Stacked 37 mm long, 74 of these make one of the twelve teeth of a servo motor's stator, each wound by itself before the ring is closed; that is 888 a motor and 35.5 million a year. Measured from the motor's axis, the closed ring is 74 mm outside and must let a 42 mm bearing through, round a ten-pole rotor of 41.6 mm that turns at up to 6000 rpm and pulls each tooth sideways with 28 N at peak torque. An insulating cap locates on the stack's end with a peg 1.54 mm thick, 33.1 mm out; a 2 mm square key enters the back of one tooth down to 34.9 mm; and each tooth takes 46 turns of 0.75 mm wire.

Flux reverses at 500 Hz at top speed, so the iron must be thin sheet. At this volume only a progressive die makes sense. M400-50A at 0.5 mm keeps the stroke count down, at the price of some iron loss.

The bore is 42.6 mm, 0.6 over the bearing. The shank is 6.4 mm wide; the yoke, 3.35 mm deep at the joints, carries half its flux each way. The 9 mm shoe leaves 2.1 mm between neighbours. That is too tight for a winding needle, but it doesn't matter when teeth are wound singly.

Each joint has a 0.8 mm V, tongue on one side and groove on the other, so the closing teeth find their radius. Two half-sheared buttons, 2 mm wide and 0.25 high, lock each sheet into the next. If every sheet had them, the die would also lock each tooth's stack to the following one. So in one sheet of every 74, the one whose buttons would stand out of the stack's end, the die punches two 2 mm holes right through instead, and its neighbour's buttons lock into these. The program builds both sheets: the common one is its result, the other is `end_sheet`. Every tooth has the back notch, so one die serves all: the winder grips there, and one notch takes the key. Notch and 1.6 mm peg hole lie on the centreline, where the flux divides.

CAD program (FreeCAD, mm):

```python
"""Stator lamination."""

from math import cos, radians, sin, tan
import FreeCAD as App
import Part
from FreeCAD import Vector

STATOR_D = 74
FRONT_BEARING = (20, 42, 12, 27)
TEETH = 12
SHEET_T = 0.5
STATOR_BORE = FRONT_BEARING[1] + 0.6  # the finished rotor goes through with its bearings on
TOOTH_W, YOKE_AT, SHOE_AT, SHOE_SLOPE, SHOE_W, TONGUE, SLOT_R = 6.4, 32.5, 22.8, 30, 9, 0.8, 0.5
STATOR_KEY = 2
STATOR_KEY_AT = 34.9
PEG_AT = 33.1
PEG_D = 1.6
LOCKS_AT, LOCK_D, LOCK_H = (25.3, 29.5), 2, 0.25


def polar(r, angle):
    return Vector(r * cos(radians(angle)), r * sin(radians(angle)), 0)


def turned(points, angle):
    """The points (x, y) turned about the origin."""
    c, s = cos(radians(angle)), sin(radians(angle))
    return [Vector(x * c - y * s, x * s + y * c, 0) for x, y in points]


def upright_edges(shape):
    return [e for e in shape.Edges if e.BoundBox.ZLength > SHEET_T / 2]


def tooth():
    """One tooth along +X: yoke with a V tongue and a V groove, shank and shoe."""
    half, outer, bore = 180 / TEETH, STATOR_D / 2, STATOR_BORE / 2
    heel = YOKE_AT / cos(radians(half))
    tip = SHOE_AT - (SHOE_W - TOOTH_W) / 2 * tan(radians(SHOE_SLOPE))
    lip = (bore ** 2 - SHOE_W ** 2 / 4) ** 0.5
    joint = [(outer, 0), (outer - 0.4, 0), ((outer + heel) / 2, TONGUE), (heel + 0.4, 0), (heel, 0)]
    flank = [(YOKE_AT, TOOTH_W / 2), (SHOE_AT, TOOTH_W / 2), (tip, SHOE_W / 2), (lip, SHOE_W / 2)]
    left = turned(joint, half) + [Vector(x, y, 0) for x, y in flank]
    right = turned(joint, -half) + [Vector(x, -y, 0) for x, y in flank]
    edges = [Part.Arc(right[0], Vector(outer, 0, 0), left[0]).toShape()]
    edges += Part.makePolygon(left).Edges
    edges.append(Part.Arc(left[-1], Vector(bore, 0, 0), right[-1]).toShape())
    edges += Part.makePolygon(right[::-1]).Edges
    body = Part.Face(Part.Wire(edges)).extrude(Vector(0, 0, SHEET_T))
    corners = [e for e in upright_edges(body) if abs(abs(e.CenterOfMass.y) - TOOTH_W / 2) < 0.01]
    body = body.makeFillet(SLOT_R, corners)
    # the winder grips the tooth here, and one tooth takes the key
    key = Part.makeBox(2 * (outer - STATOR_KEY_AT), STATOR_KEY, SHEET_T,
                       Vector(STATOR_KEY_AT, -STATOR_KEY / 2, 0))
    return body.cut(key.makeFillet(0.25, upright_edges(key)))


def interlock(sheet, places):
    """Half-sheared buttons: each stands in the pit of the next lamination."""
    buttons = [Part.makeCylinder(LOCK_D / 2, LOCK_H, Vector(x, y, SHEET_T)) for x, y in places]
    pits = [Part.makeCylinder(LOCK_D / 2, LOCK_H, Vector(x, y, 0)) for x, y in places]
    return sheet.multiFuse(buttons).removeSplitter().cut(pits)


def make_stator_lamination(end=False):
    """The common sheet, or the one that ends a stack: its holes take the neighbour's buttons, and it has none to lock into the next stack."""
    locks = [(x, 0) for x in LOCKS_AT]
    lamination = tooth().cut(Part.makeCylinder(PEG_D / 2, SHEET_T, Vector(PEG_AT, 0, 0)))
    if end:
        return lamination.cut([Part.makeCylinder(LOCK_D / 2, SHEET_T, Vector(x, y, 0)) for x, y in locks])
    return interlock(lamination, locks)


end_sheet = make_stator_lamination(end=True)  # one in every 74
result = make_stator_lamination()
Part.show(result)
```
